- This piece carries a finger strip's root hinge along a steel rail in a hand-worn controller. It travels 10 mm toward the wrist.
- Datum: the hinge pin's axis; "behind" is toward the wrist, "in" toward the palm.
- Rail: head 5.8 wide and 0.7 thick, outer face 3.8 in; neck 3.6 wide; running face 6.3 in. A front tab 5.6 wide, bent up from the running face with an inside radius of 0.8, stops the slider 5.4 behind the datum; the rail's heel starts 23.6 behind, with rounds of 0.8 where the neck meets it.
- Return spring: 2.5 across, 14.4 long when fitted, centred 2.5 in, seated on a rail post 17.5 behind.
- Link: fork 7.4 wide inside, pin 1.5, swinging from 10 degrees back to 90 forward, with a stop at each end. At 0 degrees its stop faces lie at -2 (backward) and 45 (forward) round the pin, counted from "in" toward the fingertip.
- Torsion spring round the pin: 5.3 across, 4 long, with one 5 mm leg held here. Inside the coil a sleeve 3.5 across and 4.1 long is pressed on the pin; held between this piece's eyes, it keeps the pin in.
- Load: 20 N along the rail.
- Sweat; 500 a year.

Channel, spring rooms and hinge all meet in a piece about 20.5 mm long, with undercuts in several directions. Printing it from PA12 powder needs no moving cores.

- The T-slot has 0.25 of play a side. Its lips are 1.45 thick and 8.2 long. Their front ends meet the tab and their rear ends meet the heel 10 mm later, so the same lips make both stops. At the tab they touch over 2 x 0.75 x 0.7 = 1.05 mm2, so 20 N gives 19 MPa. At the heel the rounds leave only 2 x 0.25 x 1.45 = 0.725 mm2 of flat, so 20 N gives 28 MPa, the higher of the two; PA12 yields at about 45.
- The knuckle is 7 wide, 0.2 a side inside the fork. A room 4.4 wide for the torsion spring leaves two eyes 1.3 thick, and the pin bears on them with 20 / (2 x 1.3 x 1.5) = 5 MPa.
- The room is open on one side, so the coil goes in along its leg, which lands in a pocket.
- The side walls run on forward, on the palm side of the hinge, as the backward stop; the knuckle's shoulders make the forward one.

The part in build123d (millimetres):

```python
"""Slider."""

import math
from build123d import *

PLAY = 0.25  # a side, where a printed piece slides or is pushed home
BARREL_R = 3.6
KNUCKLE_W = 7
PIN_FREE_D = 1.7
BACK_STOP, FRONT_STOP, NECK_ANGLE = -12, 135, -35
CHEEK_ANGLE = BACK_STOP - 6  # the knuckle's cheeks fill the neck up to the link's web
EYE_R = 2.2
SPRING_WIRE = (0.7, 0.3)
SPRING_R = 2.3
SPRING_LEG = 5
SPRING_ENDS = (-8, 4)
SPRING_ROOM_W, SPRING_ROOM_R, LEG_ROOM, HOOD_ANGLE = 4.4, 2.8, (1.2, 0.9), 142
SLIDER_W = 9.4
SLIDER_FRONT = 0.3
SLIDER_END = -18
RAIL_W = 5.8
NECK_W = 3.6
RAIL_TOP = 3.8
RAIL_HEAD = 0.7
RAIL_STOP = -5.4
BED_TOP = 6.3
LIP_END = -13.6
NECK_ROUND = 0.8
TAB_R = 0.8
RETURN_FITTED = 14.4
RETURN_Y = 2.5
RETURN_ROOM = 2.8
POST_FACE = -17.5


def level(y):
    """A sketch plane across a strip, y toward the skin; its x is the strip's x and its y the strip's z."""
    return Plane.XZ.offset(-y)


def polar(r, angle):
    return r * math.cos(math.radians(angle)), r * math.sin(math.radians(angle))


def oblong(x0, x1, y0, y1, r=0):
    with BuildSketch() as outline:
        with Locations(((x0 + x1) / 2, (y0 + y1) / 2)):
            RectangleRounded(abs(x1 - x0), abs(y1 - y0), r) if r else Rectangle(abs(x1 - x0), abs(y1 - y0))
    return outline.sketch


def sector(inner, outer, start, end):
    with BuildSketch() as outline:
        with BuildLine():
            ThreePointArc(*(polar(outer, a) for a in (start, (start + end) / 2, end)))
            ThreePointArc(*(polar(inner, a) for a in (start, (start + end) / 2, end)))
            Line(polar(inner, start), polar(outer, start))
            Line(polar(inner, end), polar(outer, end))
        make_face()
    return outline.sketch


def layer(outline, y0, y1):
    """An outline in a strip's x and z, from y0 to y1."""
    return Solid.extrude(level(y0) * outline.face(), (0, y1 - y0, 0))


def slab(place, outline, z0, z1):
    return place * Solid.extrude(Pos(0, 0, z0) * outline.face(), (0, 0, z1 - z0))


def leg_room(angle, way):
    """A pocket for the spring's leg that leaves the coil at angle, in the sense of way; the leg bears on its roof."""
    (high, wide), roof = LEG_ROOM, SPRING_R + SPRING_WIRE[0] / 2
    outline = Rot(Z=angle) * oblong(roof - high, roof, 0, way * (SPRING_LEG + 0.5))
    return slab(Plane.YZ.location, outline, way * (SPRING_ROOM_W / 2 - wide), way * SPRING_ROOM_W / 2)


back, under_head = BED_TOP - 0.1, RAIL_TOP + RAIL_HEAD + PLAY
with BuildPart() as slider:
    extrude(level(SLIDER_FRONT) * oblong(-SLIDER_W / 2, SLIDER_W / 2, SLIDER_END, -BARREL_R - PLAY), SLIDER_FRONT - back)
    fillet([e for e in slider.edges() if e.center().Y < back - 0.1 and e.center().Z < -BARREL_R - 1], 0.7)
    with BuildSketch(Plane.YZ):  # the knuckle and its neck
        Circle(BARREL_R)
        Polygon((SLIDER_FRONT, 0), (SLIDER_FRONT, -BARREL_R - 1), (BARREL_R - 0.1, -BARREL_R - 1), (BARREL_R - 0.1, 0), align=None)
        add(sector(EYE_R, 2 * BARREL_R, CHEEK_ANGLE, FRONT_STOP), mode=Mode.SUBTRACT)
    extrude(amount=KNUCKLE_W / 2, both=True)
    with BuildSketch(Plane.YZ):  # the spring's room, and its way in along its leg
        Circle(SPRING_ROOM_R)
        add(sector(1, BARREL_R + 1, NECK_ANGLE, HOOD_ANGLE))
        add(Rot(Z=SPRING_ENDS[0]) * oblong(0.1 - SPRING_ROOM_R, 0, 0, BARREL_R))
    extrude(amount=SPRING_ROOM_W / 2, both=True, mode=Mode.SUBTRACT)
    add(leg_room(SPRING_ENDS[0], -1), mode=Mode.SUBTRACT)
    with BuildSketch(Plane.YZ):
        Circle(PIN_FREE_D / 2)
    extrude(amount=KNUCKLE_W, both=True, mode=Mode.SUBTRACT)
    wide, narrow = RAIL_W / 2 + PLAY, NECK_W / 2 + PLAY  # the T-slot, with a lip on each side
    add(layer(oblong(-wide, wide, SLIDER_END, -BARREL_R), RAIL_TOP - PLAY, back), mode=Mode.SUBTRACT)
    with BuildSketch(mode=Mode.PRIVATE) as horn:  # each wall runs on forward, on the palm side of the knuckle, to the back stop
        add(sector(BARREL_R + PLAY, 3 * BARREL_R, -80, BACK_STOP))
        add(oblong(RETURN_Y, back, -BARREL_R - 1, 0), mode=Mode.INTERSECT)
    for side in (-1, 1):
        add(slab(Plane.YZ.location, horn.sketch, side * wide, side * SLIDER_W / 2))
        with BuildPart() as lip:
            add(layer(oblong(side * narrow, side * wide, LIP_END, RAIL_STOP), under_head, back))
            fillet(min(lip.edges().group_by(Axis.Z)[0], key=lambda e: abs(e.center().X)), NECK_ROUND - 0.2)
            fillet(lip.edges().group_by(Axis.Z)[-1].sort_by(Axis.Y)[-1], TAB_R - 0.05)
    add(layer(oblong(-RETURN_ROOM / 2, RETURN_ROOM / 2, SLIDER_END, POST_FACE + RETURN_FITTED), RETURN_Y - RETURN_ROOM / 2, RAIL_TOP), mode=Mode.SUBTRACT)

result = slider.part
```
